Two posts hold up the slung back of a folding chair, which makes 6,000 a year. Each turns on a 6 mm front-to-back rivet, with a washer hollowed for an 18 mm round. Heights are from that rivet. A buffer on the leg stops the post at 42 mm. An 18 mm arm tube joins its front at 176 mm. Above the arm the post leans back 7°, and a sleeve 156 mm tall and 20.8 mm across slides down over it. The top may be no higher than 400 mm. Both ends take a cap with a 5 mm stem. When the sitter leans back, the post is pulled 150 N rearward and an estimated 160 N inward, at 262 mm.

The inward pull bends the post over the buffer: 160 N × 220 mm = 35 Nm. Steel tube E355, 18 × 2 mm, sees 35,200 / 363 = 97 MPa there, well under its yield of 355, and fits the hollowed washer.

One 7° bend, at 36 mm radius, makes the lean. It starts 185 mm above the rivet, level with the top of the arm, so the arm is welded to straight tube. About 178 mm of straight follows, which is enough for the 156 mm sleeve. The tube ends 366 mm up.

Below the rivet the tube runs on for 9 mm. With a 6.2 mm hole, that leaves the cap's 5 mm stem 0.9 mm clear of the hole. The hole is drilled in a jig after bending, so that it lies in the plane of the lean.

CAD program (FreeCAD, mm):

```python
"""Back post. Origin on the hinge."""

from math import cos, radians, sin, tan
import FreeCAD as App
import Part
from FreeCAD import Vector

TUBE_D = 18
TUBE_R = TUBE_D / 2
THICK_WALL = 2  # the post's wall
BEND_R = 36
RIVET_HOLE_D = 6.2
END_CAP_RIM = 0.6  # low, to swing past the leg
DOME = 0.8
HINGE_Z = 443
RAKE_Z = 630
HEIGHT = 810
HINGE_TAIL = 9  # tube below the rivet, with room for a cap's stem
RAKE = 7
RAKE_RISE = RAKE_Z - HINGE_Z
RAKED_L = (HEIGHT - END_CAP_RIM - DOME - RAKE_Z) / cos(radians(RAKE))
POST_CORNERS = [Vector(0, 0, -HINGE_TAIL), Vector(0, 0, RAKE_RISE),
                Vector(-RAKED_L * sin(radians(RAKE)), 0, RAKE_RISE + RAKED_L * cos(radians(RAKE)))]
BEND_SETBACK = BEND_R * tan(radians(RAKE / 2))  # corner to the start of the bend

bend_start = Vector(0, 0, RAKE_RISE - BEND_SETBACK)
bend_middle = bend_start + Vector(
    -BEND_R * (1 - cos(radians(RAKE / 2))), 0, BEND_R * sin(radians(RAKE / 2))
)
bend_end = Vector(
    -BEND_SETBACK * sin(radians(RAKE)), 0, RAKE_RISE + BEND_SETBACK * cos(radians(RAKE))
)
centre = Part.Wire([
    Part.LineSegment(POST_CORNERS[0], bend_start).toShape(),
    Part.Arc(bend_start, bend_middle, bend_end).toShape(),
    Part.LineSegment(bend_end, POST_CORNERS[2]).toShape(),
])


def sweep_circle(radius):
    circle = Part.Circle(POST_CORNERS[0], Vector(0, 0, 1), radius)
    return centre.makePipeShell([Part.Wire([circle.toShape()])], True, False)


tube = sweep_circle(TUBE_R).cut(sweep_circle(TUBE_R - THICK_WALL))
rivet_hole = Part.makeCylinder(
    RIVET_HOLE_D / 2, 2 * TUBE_D, Vector(-TUBE_D, 0, 0), Vector(1, 0, 0)
)

result = tube.cut(rivet_hole)
Part.show(result)
```
